Pupils change the two AA cells of a hand control through this door, by thumb alone. Datum: box underside z = 0; x from the box's middle; the door is at the -x end.

- Box outline 70 x 32, corners 5, lower edge rounded 3, 1 degree of draft; the shell meets the door at z 3.5, with inner walls at x -33.8 and y ±14.8.
- At x 21.3 the fixed floor begins, 1.3 thick, with free space above it up to z 2.6.
- Cells, 14.5 across and 23 g each, have their axes at z 8.55.
- Shell's end wall: a slot 6.2 wide with its face at x -33.7, which below z 9.2 slopes out to x -34.05 at z 4.1 to let the tilted latch in; ledges facing up at z 9.5, and a 3.4 wide opening between them to the outside at x -35. Above the ledges the wall is open to a hollow for the thumb, 7.4 wide and 2.2 deep.
- A metal contact stands behind, at x -31.5.
- Must survive many openings. 50,000 a year.

Hook one end, snap the other: that needs no loose piece and no tool. Two tongues, 1.8 wide and 1 thick, reach 1.5 mm over the fixed floor. At the far end a latch rises from the door and hooks over the ledges with a barb on each side, 0.5 mm deep.

The latch is 1 mm thick and bends 0.7 mm as the door shuts. Over 8.3 mm from floor to barb that strains it by about 1.5%, which ABS takes for a moment. The door's rim is cut away round it, so that it bends from the floor. The contact 1.1 mm behind keeps a thumb from bending it much further.

Between the barbs a grooved pad comes through the wall and stands 0.3 mm proud, to be pushed in. The floor is 1.3 mm thick, as the cells allow. Four lugs inside the shell's walls keep the sides in line. The barbs and pad need one slide in the mould.

The part in build123d (millimetres):

```python
"""Battery door."""

from build123d import *

SIDES = (-1, 1)
LEAD_IN = 0.3
DRAFT = 1
BOX_L, BOX_W = 70, 32
SEAM_Z = 3.5
BOX_CORNER = 5
BOX_BELLY = 3
WALL = 1.2
FLOOR = 1.3
SEAM_GROOVE = 0.4
LEDGE_Z = 9.5
LATCH_W, LATCH_T, LATCH_TOP, LATCH_BARB, LATCH_LAND, LATCH_RELIEF = 5.6, 1, 12.2, 0.6, 0.4, 1
THUMB_W = 3
THUMB_Z = 7
THUMB_PROUD = 0.3
THUMB_GROOVES = (8.2, 9.4)
THUMB_GROOVE = 0.5
BOX_PLAY = 0.1
CELL_L = 50.3
CONTACT_T = 0.3
DIMPLE_H = 0.6
LINK_X = -31.5
SPRING_ROOM = 1.4
CONTACT_X = LINK_X + 2 * CONTACT_T + SPRING_ROOM + CELL_L + DIMPLE_H  # backs of the two end contacts
SPLIT_X = CONTACT_X - BOX_PLAY  # between door and fixed floor
DOOR_TONGUE_Y, DOOR_TONGUE_W, DOOR_TONGUE_L, DOOR_TONGUE_T = 12.1, 1.8, 1.5, 1
DOOR_LUG_X = (-25, 0)
LUG_TOP = 4.5
LUG_DEPTH = 1.5


def box_plan(inset):
    with BuildSketch(Plane.XY.offset(SEAM_Z)) as plan:
        RectangleRounded(BOX_L - 2 * inset, BOX_W - 2 * inset, BOX_CORNER - inset)
    return plan.sketch


INNER_X, INNER_Y = BOX_L / 2 - WALL, BOX_W / 2 - WALL
LATCH_SLOT_X = -INNER_X + BOX_PLAY


def tub_skin(inset):
    """The body under the seam, or the room inside it."""
    with BuildPart() as skin:
        extrude(box_plan(inset), amount=FLOOR * inset / WALL - SEAM_Z, taper=DRAFT)
        fillet(skin.edges().group_by(Axis.Z)[0], BOX_BELLY - inset)
    return skin.part


def tub(end, keep):
    """The underside on one side of the split, with a groove along its seams."""
    with BuildPart() as half:
        add(tub_skin(0))
        split(bisect_by=Plane.YZ.offset(end), keep=keep)
        seams = half.faces().sort_by(Axis.Z)[-1].edges() + half.faces().sort_by_distance((end, 0, SEAM_Z / 2))[0].edges()
        chamfer(seams, SEAM_GROOVE)
        add(tub_skin(WALL), mode=Mode.SUBTRACT)
    return half.part


def lug():
    """A locating lug on the rim at the origin, which stands inside the shell's wall; +x points inward"""
    with BuildPart() as rib:
        with BuildSketch(Plane.XZ):
            Polygon((-WALL / 3, FLOOR + WALL), (LUG_DEPTH, FLOOR / 1.5), (LUG_DEPTH - LEAD_IN / 3, LUG_TOP), (BOX_PLAY + LEAD_IN, LUG_TOP), (BOX_PLAY, LUG_TOP - LEAD_IN),
                    (BOX_PLAY, SEAM_Z), (-WALL / 3, SEAM_Z), align=None)
        extrude(amount=WALL / 2, both=True)
    return rib.part


LATCH_X = LATCH_SLOT_X + BOX_PLAY


def latch_relief():
    """Frees the latch from the door's rim, so that it springs from the floor"""
    with BuildPart() as relief, Locations((BOX_BELLY - BOX_L / 2 + BOX_PLAY, 0, FLOOR)):
        Box(2 * BOX_BELLY, LATCH_W + 2 * LATCH_RELIEF, SEAM_Z, align=(Align.MAX, Align.CENTER, Align.MIN))
    return relief.part


with BuildPart() as door:
    add(tub(SPLIT_X - BOX_PLAY, Keep.BOTTOM))
    with Locations(*[Pos(x, side * INNER_Y) * Rot(0, 0, -90 * side) for x in DOOR_LUG_X for side in SIDES]):
        add(lug())
    # two tongues reach over the fixed floor
    with BuildSketch(Plane.XZ):
        Polygon((SPLIT_X - 2 * DOOR_TONGUE_L, FLOOR), (SPLIT_X - BOX_PLAY, FLOOR), (SPLIT_X - BOX_PLAY, FLOOR + BOX_PLAY), (SPLIT_X + DOOR_TONGUE_L - LEAD_IN, FLOOR + BOX_PLAY),
                (SPLIT_X + DOOR_TONGUE_L, FLOOR + BOX_PLAY + LEAD_IN), (SPLIT_X + DOOR_TONGUE_L, FLOOR + BOX_PLAY + DOOR_TONGUE_T),
                (SPLIT_X - DOOR_TONGUE_L, FLOOR + BOX_PLAY + DOOR_TONGUE_T), align=None)
    tongue = extrude(amount=DOOR_TONGUE_W / 2, both=True, mode=Mode.PRIVATE)
    with GridLocations(0, 2 * DOOR_TONGUE_Y, 1, 2):
        add(tongue)
    # the latch: a barb on each side of the pad catches 0.5 deep, and its ramp runs right across the tip; it bends 0.7 as the door shuts
    add(latch_relief(), mode=Mode.SUBTRACT)
    root, hook, tip, face = FLOOR + 2 * LEAD_IN, LEDGE_Z + BOX_PLAY, LATCH_X + LATCH_T - BOX_PLAY, -BOX_L / 2 - THUMB_PROUD
    with BuildSketch(Plane.XZ):
        Polygon((LATCH_X - LEAD_IN, FLOOR), (LATCH_X + LATCH_T + LEAD_IN, FLOOR), (LATCH_X + LATCH_T, root), (tip, LATCH_TOP), (tip - LEAD_IN, LATCH_TOP),
                (LATCH_X - LATCH_BARB, hook + LATCH_LAND), (LATCH_X - LATCH_BARB, hook), (LATCH_X, hook), (LATCH_X, root), align=None)
    extrude(amount=LATCH_W / 2, both=True)
    # 2 N on the ribbed pad frees it; the metal contact behind it is its stop
    with BuildSketch(Plane.YZ.offset(tip - LEAD_IN)) as pad, Locations((0, THUMB_Z)):
        Rectangle(THUMB_W, LATCH_TOP - THUMB_Z, align=(Align.CENTER, Align.MIN))
        fillet(pad.vertices().group_by(Axis.Y)[-1], THUMB_W / 3)
    extrude(amount=face - tip + LEAD_IN)
    chamfer(door.faces().sort_by(Axis.X)[0].edges(), LEAD_IN)
    with BuildSketch(Plane.XZ), Locations(*[(face, z) for z in THUMB_GROOVES]):
        RegularPolygon(THUMB_GROOVE / 2, 4)
    extrude(amount=THUMB_W, both=True, mode=Mode.SUBTRACT)

result = door.part
```
